- Hangs one side of a forklift's mast on the chassis, and must let a fitter hook the complete mast on from the front with a hoist.
- Datum: y forward from the truck's rear, z up from the floor, mm.
- Chassis: two fixed pins, 40 across, at y 1090, z 125 and 375. A cross plate ends at y 1020.
- Four M16 screws then hold it to the chassis: y 1145 and 1195, z 140 and 390.
- Mast: its upright's flat side, y 1230 to 1360, is there to weld to.
- Height encoder: two M6 screws at y 1265, z 165 and 235.
- Each pin takes 23 kN along y, pulling the mast forward at the upper pin and back at the lower; 8.5 kN of weight hangs on each lug.
- Painted, indoors; 300 a year.

A mast on a hoist can be guided back toward the truck and down, but not threaded onto pins sideways. So the lug comes in 40 mm high and is let down. A slot from its rear edge, 50 mm high, lets the upper pin in with 5 mm above and below; the lower pin passes under the lug. Then two saddles, open downward, settle on both pins.

The saddles are 40.5 wide and flare by 3 mm on each side at the mouth, to find the pins. Their crowns rest on the pins, which carry weight and moment; the screws only keep the lug there.

It is laser-cut from 20 mm S355. The weakest place is the hook behind the upper pin, 35 mm deep: 23 kN x 18 mm bends it to about 100 MPa. The pin's pressure is 23,000 / (40 x 20) = 29 MPa. The plate overlaps the upright by 65 mm over its whole height of 350, which leaves long welds.

CAD program (CadQuery, mm):

```python
"""Mast lug. Comes in raised, and is let down until the pins stand in its two saddles. The mast's welding jig holds both lugs by these.."""

import cadquery as cq

PASS = {3: 3.4, 4: 4.5, 5: 5.5, 6: 6.6, 8: 9, 10: 11, 12: 13.5, 16: 17.5, 20: 22}  # ISO 273 medium

PLATE = 20
MAST_Y = 1295
PIN_Y = 1090
PIN_Z = (125, 375)
PIN_D = 40
PIN_PLAY = 0.5
LUG_BOLTS = [(y, z) for y in (1145, 1195) for z in (140, 390)]
LUG_BACK = 1035
LUG_LIP = 15
LUG_DROP = 40
LUG_TOP = 460
LUG_LOW = PIN_Z[0] - LUG_LIP
WIRE_SCREWS = [(1265, 165), (1265, 235)]


def outline(*points):
    """The plate through (y, z) or (y, z, corner radius)."""
    plate = lengthwise(PLATE).polyline([p[:2] for p in points]).close().extrude(PLATE)
    for p in points:
        if len(p) > 2:
            corner = cq.selectors.NearestToPointSelector((0, *p[:2]))
            plate = plate.edges("|X").edges(corner).fillet(p[2])
    return plate


def lengthwise(t):
    """The workplane (y, z) of a plate that is t thick about x = 0."""
    return cq.Workplane("YZ", origin=(-t / 2, 0, 0))


r, lead = (PIN_D + PIN_PLAY) / 2, 3
lip, sill = PIN_Z[1] - LUG_LIP, PIN_Z[1] - LUG_DROP - PIN_D / 2 - 5
lug = outline((LUG_BACK, LUG_LOW, 10), (MAST_Y, LUG_LOW, 15), (MAST_Y, LUG_TOP, 15), (LUG_BACK, LUG_TOP, 30),
              (LUG_BACK, lip, 10), (PIN_Y + r + lead, lip), (PIN_Y + r + lead, sill, 15), (LUG_BACK, sill, 10))
for z in PIN_Z:
    middle = z - PIN_PLAY / 2
    saddle = (
        lengthwise(PLATE)
        .moveTo(PIN_Y + r, middle)
        .threePointArc((PIN_Y, middle + r), (PIN_Y - r, middle))
        .lineTo(PIN_Y - r, z - 6)
        .lineTo(PIN_Y - r - lead, z - LUG_LIP)
        .lineTo(PIN_Y - r - lead, z - PIN_D)
        .lineTo(PIN_Y + r + lead, z - PIN_D)
        .lineTo(PIN_Y + r + lead, z - LUG_LIP)
        .lineTo(PIN_Y + r, z - 6)
        .close()
        .extrude(PLATE)
    )
    lug = lug.cut(saddle)
lug = lug.cut(lengthwise(PLATE).pushPoints(LUG_BOLTS).circle(PASS[16] / 2).extrude(PLATE))
lug = lug.cut(lengthwise(PLATE).pushPoints(WIRE_SCREWS).circle(6 / 2).extrude(PLATE))

result = lug
```
